- A robot's elbow has a slip clutch at each end of its shaft, so that a hard handshake bends the arm and spares the gears. This is the clutch's driving half.
- Shaft: hexagon, 8 mm across flats. Datum: end face of the gear wheel's hub on it.
- Stack, from the datum outward: this part; a dry friction lining 30 × 12.2 × 1 mm; the forearm's steel lever, 3 mm thick with a 12 mm bore, which also turns on this part; a disc spring 25 × 12.2 × 0.7 mm; a 15 mm washer with an M5 screw into the shaft.
- The lever's inner face must lie 3 mm from the datum.
- The spring gives 600 N at a height of 0.95 mm. Friction of the lining: 0.4.
- Slip torque wanted: about 3 N m a clutch.
- 240 a year.

One turned piece does three jobs: it drives the lining, carries the lever and sets the spring.

- **Flange:** 30 mm across, like the lining, and 2 mm thick. With 1 mm of lining, the lever lands at 3 mm. The lining's mean radius is 11.2 mm, so it slips at 0.4 × 600 × 11.2 = 2.7 N m, and the spring's own rub adds some.
- **Boss:** 11.95 mm across, a running fit in the lever's bore.
- **Length:** 2 + 1 + 3 + 0.95 = 6.95 mm. The washer stops on the boss, so tightening the screw can't change the spring's force. Nobody has to adjust anything.
- **Bore:** broached to 8.12 mm across flats, which leaves 1.3 mm of wall at the corners. That thin wall is why it is C45 and not mild steel.

Phosphating adds a layer of only a few micrometres, so the fit survives. It is usually sealed with oil, which would get into the dry lining and cut the slip torque, so order it unoiled. Dry, it holds off rust only modestly, which will do inside an indoor robot's elbow.

The part in CadQuery (millimetres):

```python
"""Clutch hub."""

import cadquery as cq

CLUTCH_D, CLUTCH_FLANGE, CLUTCH_BOSS, CLUTCH_PLAY, LINING_T = 30, 2, 12, 0.05, 1
DISC_FITTED = 0.95
HEXAGON, PLATE_T = 8, 3
HEX_PLAY = 0.12  # a broached hexagon takes drawn bar as it comes; the screws in the bar's ends clamp the play out


def turned(profile):
    """Revolves (diameter, z) corners about z."""
    return (
        cq.Workplane("XZ")
        .polyline([(d / 2, z) for d, z in profile])
        .close()
        .revolve(360, (0, 0), (0, 1))
    )


CLUTCH_L = CLUTCH_FLANGE + LINING_T + PLATE_T + DISC_FITTED
CLUTCH_PROFILE = [
    (CLUTCH_BOSS - CLUTCH_PLAY - 0.6, CLUTCH_L),
    (CLUTCH_BOSS - CLUTCH_PLAY, CLUTCH_L - 0.3),
    (CLUTCH_BOSS - CLUTCH_PLAY, CLUTCH_FLANGE),
    (CLUTCH_D, CLUTCH_FLANGE),
    (CLUTCH_D, 0),
]


def make_clutch_hub():
    """Clamped against the elbow wheel's hub. Its flange drives the lining, and the length of its boss sets the disc spring."""
    hexagon = (
        cq.Workplane("XY")
        .polygon(6, HEXAGON + HEX_PLAY, circumscribed=True)
        .extrude(CLUTCH_L)
        .rotate((0, 0, 0), (0, 0, 1), 30)
    )
    return turned([(0, CLUTCH_L), *CLUTCH_PROFILE, (0, 0)]).cut(hexagon)


result = make_clutch_hub()
```
